- Seals a cable connector block against the side of a robot's base.
- The base has a flat machined face with a cable pocket of 50 x 48 mm, corner radius 7 mm.
- The block has a room of the same outline and, round it, a recess 56.4 x 54.4 mm, corner radius 10.2 mm, 1 mm deep.
- Four M4 screws on a 62 x 50 mm rectangle pull block and base together, metal on metal.
- IP67, splashed and washed every day; opened only for service.
- Cables pass through the middle and must not rub on the seal.
- 1,500 a year.

Block and base meet metal on metal, so the recess alone decides how hard the seal is pressed. Closed-cell foam 1.5 mm thick is squeezed by a third in the 1 mm recess, whatever the torque on the screws.

It is die cut from sheet as a plain frame. Outside it measures 56 x 54 mm with 10 mm corners, which leaves 0.2 mm all round to drop it in. The opening is 50 x 48 mm with 7 mm corners, flush with the cable room, so nothing stands out into the cables' way. That makes the seal 3 mm wide everywhere, corners included. The screws lie outside the frame, and it needs no holes that could leak.

CAD program (OpenSCAD, mm):

```openscad
// Block gasket.

$fn = 96;

GASKET = 1.5;
BLOCK_ROOM = [50, 48];
BLOCK_ROOM_CORNER = 7;
BLOCK_SEAL = 3;

eps = 0.01;

// An outline at a margin round the cables' room.
module block_room(margin = 0) {
    corner = BLOCK_ROOM_CORNER + margin;
    offset(r = corner)
        square([for (side = BLOCK_ROOM) side + 2 * margin - 2 * corner], center = true);
}

difference() {
    linear_extrude(GASKET)
        block_room(BLOCK_SEAL);
    translate([0, 0, -eps])
        linear_extrude(GASKET + 2 * eps)
            block_room();
}
```
